At the end of a servo shaft, one M4 socket screw with a Ø7 head has to hold a hub on and keep a loose cam from creeping off it. Design what goes under the screw's head.

The hub's end face is the datum. It is flat from Ø11.6 to Ø18.7, but for a 4 mm keyway. The shaft ends 0.6 mm below it and must not be touched. The cam surrounds the hub: its bore is 20 mm with a 0.3 mm chamfer, and its top face lies 0.1 mm below the datum. That gap is the cam's end play and must stay.

The screw clamps with about 1 kN, and the cam pushes with up to 100 N. Everything turns together at up to 5,000 rpm in grease. Above the datum there are 19 mm free, screw head included. We need 600 a year.

A flat disc does both jobs, because hub face and cam face are almost level. I cut it by laser from 2 mm DC01 sheet, tumble it to take off the burr that could eat into 0.1 mm of play, and zinc-plate it.

The outside is Ø26. The cam's chamfer ends at Ø20.6, so 2.7 mm of the disc overlaps the cam all round. The hole is 4.5 mm for the M4 screw.

The disc rests on the hub outside Ø11.6 and is pressed by a Ø7 head, so it bridges 2.3 mm. At 1 kN this bends it with about 170 MPa at the hole's edge. Half the thickness would give four times that, more than this soft sheet bears. The disc stays flat, so the end play set by the hub is kept.

The model, in build123d:

```python
"""Shoulder hub washer."""

from collections import namedtuple
from build123d import *

STANDING = (Align.CENTER, Align.CENTER, Align.MIN)
Servo = namedtuple("Servo", "square pilot pilot_h circle bolt angles flange_t stator shaft shaft_l key end_screw o_ring")
Reducer = namedtuple("Reducer", "d spline_d outer_circle outer_holes inner_circle tooth_d spline_h h flange_t cam_d bore oldham_d flats hollow",
                     defaults=(False,))
CLEAR = {3: 3.4, 4: 4.5, 5: 5.5, 6: 6.6}
SHEET = 2
DIAGONALS = (45, 135, 225, 315)
SERVO_200 = Servo(square=60, pilot=50, pilot_h=3, circle=70, bolt=5, angles=DIAGONALS, flange_t=7, stator=64,
                  shaft=11, shaft_l=30, key=4, end_screw=4, o_ring=52)
SIZE_20 = Reducer(d=90, spline_d=70, outer_circle=84, outer_holes=12, inner_circle=62, tooth_d=51, spline_h=8.5,
                  h=28.5, flange_t=3, cam_d=38, bore=20, oldham_d=31, flats=24)
outside = SIZE_20.bore + 6
bore = CLEAR[SERVO_200.end_screw]
height = SHEET

with BuildPart() as part:
    Cylinder(outside / 2, height, align=STANDING)
    Hole(bore / 2)

result = part.part
```
